- Closes the rear of a sealed servo motor and holds its rear bearing and encoder. Datum: joint face and axis; plus is rearward; x right, y up from behind.
- Housing: 192 mm square, 240 across bevelled corners; 172 mm bore; four M10 threads on a 215 mm circle, at the corners; 5 mm dowel at (-67.5, -67.5).
- Bearing 35 x 72 x 17, from -26 to -9 mm. Load 1,170 N; must slide axially. A wave spring, 61 to 71 mm across, works behind it at 3 mm height.
- Encoder: ring clamps in a 65 mm bore from -1 to +14; 56 mm body reaches +38.
- Encoder cover: 116 mm register, four M5 screws at radius 65, on the main axes.
- Signal socket on top, x 44, at +23: 28 mm square, four M3 screws on a 22.6 mm square; its 16 mm plug passes inward.
- Temperature sensor: its leads enter the encoder's pot through an 8 mm grommet in the floor, at (41.8, -29.3).
- M8 lifting screw at (-39, 84); M5 earth screw inside.
- Coolant, IP67; 1,500 a year.

Bearing and encoder must share one axis, so their seats and the 171.9 mm register are turned in one chucking. The body is a gravity die casting in A356: a dish with 2° draft inside, its back and the encoder pot 6 mm thick.

The bearing hub reaches forward from the encoder pot's floor. Its bore is 72.015 mm, so the outer ring can slide, and a shoulder leaves 3 mm for the spring. An O-ring groove in the bore keeps the ring from creeping round. The groove takes 2.7 mm of the 17 mm seat, so at 1,170 N the seat pressure is 1,170 / (72 x 14.3), about 1.1 MPa.

Four 12 mm ribs join the pot to the outer wall. They give the cover screws their metal, and one carries the earth screw. An 18 mm way lets the harness's plug pass into the pot. A second O-ring groove seals the housing joint. The corner screws sit in 18 mm pockets with 15 mm of metal under their heads.

The model, in CadQuery:

```python
"""Rear shield."""

from math import cos, radians, sin, tan
import cadquery as cq

SIDE, ACROSS_BEVELS = 192, 240
TOP = SIDE / 2
REAR_SEAM = 320
BACK = 360
REAR_L = BACK - REAR_SEAM
SIDES = (0, 90, 180, 270)
DRAFT = 2
LEAD = 0.5  # lead-in chamfer of seats and spigots
RING_LEAD = (0.8, 2)  # radial and axial lead-in of a bore that an O-ring enters
PLAY, DOWEL_PLAY = 0.1, 0.04  # on the diameter of a register, and of a dowel in a shield
TAP_DRILL = {3: 2.5, 4: 3.3, 5: 4.2, 6: 5, 8: 6.8, 10: 8.5, 12: 10.2}
PITCH = {3: 0.5, 4: 0.7, 5: 0.8, 6: 1, 8: 1.25, 10: 1.5, 12: 1.75}
CLEAR = {3: 3.4, 4: 4.5, 5: 5.5, 6: 6.6, 8: 9, 10: 11, 12: 14}
RUN_OUT = 2.5  # pitches of drilled hole under a blind thread
BOLT_R = 107.5
REGISTER_L = 7
REAR_REGISTER_D = 172
GROOVE_W = 2.7
GROOVE_DEEP = 1.5
DOWEL_D = 5
DOWEL_R = 95.5
DOWEL_AT = 225
DOWEL_DEEP = 6
REAR_BEARING, REAR_BEARING_Z = (35, 72, 17), 294
REAR_SEAT_D = REAR_BEARING[1] + 0.015
SPRING_Z = REAR_BEARING_Z + REAR_BEARING[2]
SPRING_GAP = 3
CREEP_RING_Z, CREEP_GROOVE_D = REAR_BEARING_Z + REAR_BEARING[2] / 2, REAR_BEARING[1] + 2 * GROOVE_DEEP  # an O-ring keeps the sliding ring from creeping
REAR_ROOM_R, REAR_WALL, REAR_HUB_R = 81, 6, 43
POT_R, POT_FLOOR, RIB_W = 58, (10, 16), 12
REAR_SCREW_SEAT, REAR_SCREW_POCKET = 15, 18
GROMMET_R = 51
GROMMET_AT = -35
GROMMET_D = 8
EARTH_R, EARTH_DEPTH, EARTH_SEAT_D = 71, 11, 16
COVER_SCREW_R = 65
COVER_THREAD = 10
LUG_X = -39
LUG_Y = 84
LUG_THREAD = 17
SOCKET_X = 44
SOCKET_Z = 343
SOCKET_HOLES = 22.6
SOCKET_WAY = 18
SOCKET_FLANGE = 28
SOCKET_SEAT = 1
SOCKET_THREAD = 7
SOCKET_WAY_L = 74  # straight into the encoder's pot, and wide enough for the harness's plug
ENCODER_SEAT_D = 65


def polar(r, angle):
    return r * cos(radians(angle)), r * sin(radians(angle))


def lean(depth):
    return depth * tan(radians(DRAFT))


def turned(points):
    """A round piece from the (radius, z) corners of its half section."""
    return cq.Workplane("XZ").polyline(points).close().revolve(360, (0, 0, 0), (0, 1, 0))


def groove(bore, outside, middle):
    return (
        cq.Workplane("XY", origin=(0, 0, middle - GROOVE_W / 2))
        .circle(outside / 2)
        .circle(bore / 2)
        .extrude(GROOVE_W)
    )


def flipped(tool):
    return tool.rotate((0, 0, 0), (1, 0, 0), 180)


def at_each(places, tool):
    return places.eachpoint(lambda loc: tool.val().moved(loc), True)


def blind_hole(d, depth, drill_d, drill_depth):
    """A finished hole from z = 0 downward, with the drilled hole and its point beneath."""
    point = drill_d / 2 * tan(radians(20))
    return turned([(0, 0), (0, -drill_depth - point), (drill_d / 2, -drill_depth), (drill_d / 2, -depth), (d / 2, -depth), (d / 2, 0)])


def tapped(d, depth):
    return blind_hole(d, depth, TAP_DRILL[d], depth + RUN_OUT * PITCH[d])


def dowel_hole(play=0):
    return blind_hole(DOWEL_D + play, DOWEL_DEEP + 1, DOWEL_D - 0.2, DOWEL_DEEP + 2)


def on_top(x, z, depth=0):
    """A workplane on the connector face, or at a depth below it, its z pointing out and its x to the rear."""
    return cq.Workplane(cq.Plane(origin=(x, TOP - depth, z), xDir=(0, 0, 1), normal=(0, 1, 0)))


def rear_blank():
    """The rear shield before its bores and holes: a ribbed dish with the bearing hub in front and the encoder's pot behind, both still solid."""
    floor, nose, mouth = REAR_L - REAR_WALL, REAR_BEARING_Z - 1 - REAR_SEAM, -REGISTER_L
    pot_r, register_r, rib_h = POT_R + REAR_WALL, (REAR_REGISTER_D - PLAY) / 2, floor - POT_FLOOR[0]
    bevels = (
        cq.Workplane("XY")
        .rect(ACROSS_BEVELS, ACROSS_BEVELS)
        .extrude(REAR_L)
        .rotate((0, 0, 0), (0, 0, 1), 45)
    )
    register = turned([(0, mouth), (register_r - LEAD, mouth), (register_r, mouth + LEAD), (register_r, 1), (0, 1)])
    room = (
        turned([(0, mouth), (REAR_ROOM_R, mouth), (REAR_ROOM_R - lean(floor + REGISTER_L), floor), (pot_r + lean(rib_h), floor),
                (pot_r, POT_FLOOR[0]), (0, POT_FLOOR[0])])
        .faces(">Z")
        .edges("%CIRCLE")
        .fillet(3)
    )
    hub = (
        turned([(0, nose), (REAR_HUB_R, nose), (REAR_HUB_R + lean(POT_FLOOR[0] - nose), POT_FLOOR[0]), (POT_R, POT_FLOOR[0]), (POT_R, floor), (0, floor)])
        .edges(cq.selectors.RadiusNthSelector(1))
        .fillet(1.5)
    )
    rib = (
        cq.Workplane("YZ", origin=(POT_R, 0, 0))
        .polyline([(-RIB_W / 2, POT_FLOOR[0]), (RIB_W / 2, POT_FLOOR[0]), (RIB_W / 2 + lean(rib_h + 1), floor + 1), (-RIB_W / 2 - lean(rib_h + 1), floor + 1)])
        .close()
        .extrude(REAR_ROOM_R + 2 - POT_R)
    )
    blank = (
        cq.Workplane("XY")
        .rect(SIDE, SIDE)
        .extrude(REAR_L)
        .intersect(bevels)
        .union(register)
        .cut(room)
        .union(hub)
    )
    for angle in SIDES:
        blank = blank.union(rib.rotate((0, 0, 0), (0, 0, 1), angle))
    return blank


nose, shoulder = REAR_BEARING_Z - 1 - REAR_SEAM, SPRING_Z + SPRING_GAP - REAR_SEAM
seat_r, ring_r = REAR_SEAT_D / 2, ENCODER_SEAT_D / 2
shield = rear_blank()

# Sliding bearing seat 72 H7, encoder seat 65 H7 and the cover's register
shield = shield.cut(
    turned([(0, nose), (seat_r + LEAD, nose), (seat_r, nose + LEAD), (seat_r, shoulder), (ring_r, shoulder), (ring_r, POT_FLOOR[1] - LEAD),
            (ring_r + LEAD, POT_FLOOR[1]), (POT_R, POT_FLOOR[1]), (POT_R, REAR_L - RING_LEAD[1]), (POT_R + RING_LEAD[0], REAR_L),
            (0, REAR_L)])
)
shield = shield.cut(groove(REAR_REGISTER_D - 2 * GROOVE_DEEP, REAR_REGISTER_D + 1, -REGISTER_L / 2))
shield = shield.cut(groove(ENCODER_SEAT_D, CREEP_GROOVE_D, CREEP_RING_Z - REAR_SEAM))

back = cq.Workplane("XY", origin=(0, 0, REAR_L))
shield = (
    shield.copyWorkplane(back)
    .polarArray(BOLT_R, 45, 360, 4)
    .cboreHole(CLEAR[10], REAR_SCREW_POCKET, REAR_L - REAR_SCREW_SEAT)
)
shield = shield.cut(at_each(back.polarArray(COVER_SCREW_R, 0, 360, 4), tapped(5, COVER_THREAD)))
shield = shield.cut(tapped(8, LUG_THREAD).translate((LUG_X, LUG_Y, REAR_L)))

shield = shield.cut(
    cq.Workplane("XY", origin=(*polar(GROMMET_R, GROMMET_AT), POT_FLOOR[1]))
    .circle(GROMMET_D / 2)
    .extrude(-(REAR_WALL + 1))
)

earth = (0, EARTH_R, POT_FLOOR[0] + 0.5)
shield = shield.cut(flipped(tapped(5, EARTH_DEPTH)).translate(earth))
shield = shield.cut(cq.Workplane("XY", origin=earth).circle(EARTH_SEAT_D / 2).extrude(-1))

shield = shield.cut(flipped(dowel_hole(DOWEL_PLAY)).translate((*polar(DOWEL_R, DOWEL_AT), 0)))

seat = (SOCKET_X, SOCKET_Z - REAR_SEAM, SOCKET_SEAT)
shield = shield.cut(
    on_top(*seat)
    .rect(SOCKET_FLANGE + 1, SOCKET_FLANGE + 1)
    .extrude(SOCKET_SEAT)
    .edges("|Y")
    .fillet(3.5)
)
shield = shield.cut(on_top(*seat).circle(SOCKET_WAY / 2).extrude(-SOCKET_WAY_L))
shield = shield.cut(at_each(on_top(*seat).rarray(SOCKET_HOLES, SOCKET_HOLES, 2, 2), tapped(3, SOCKET_THREAD)))

result = shield
```
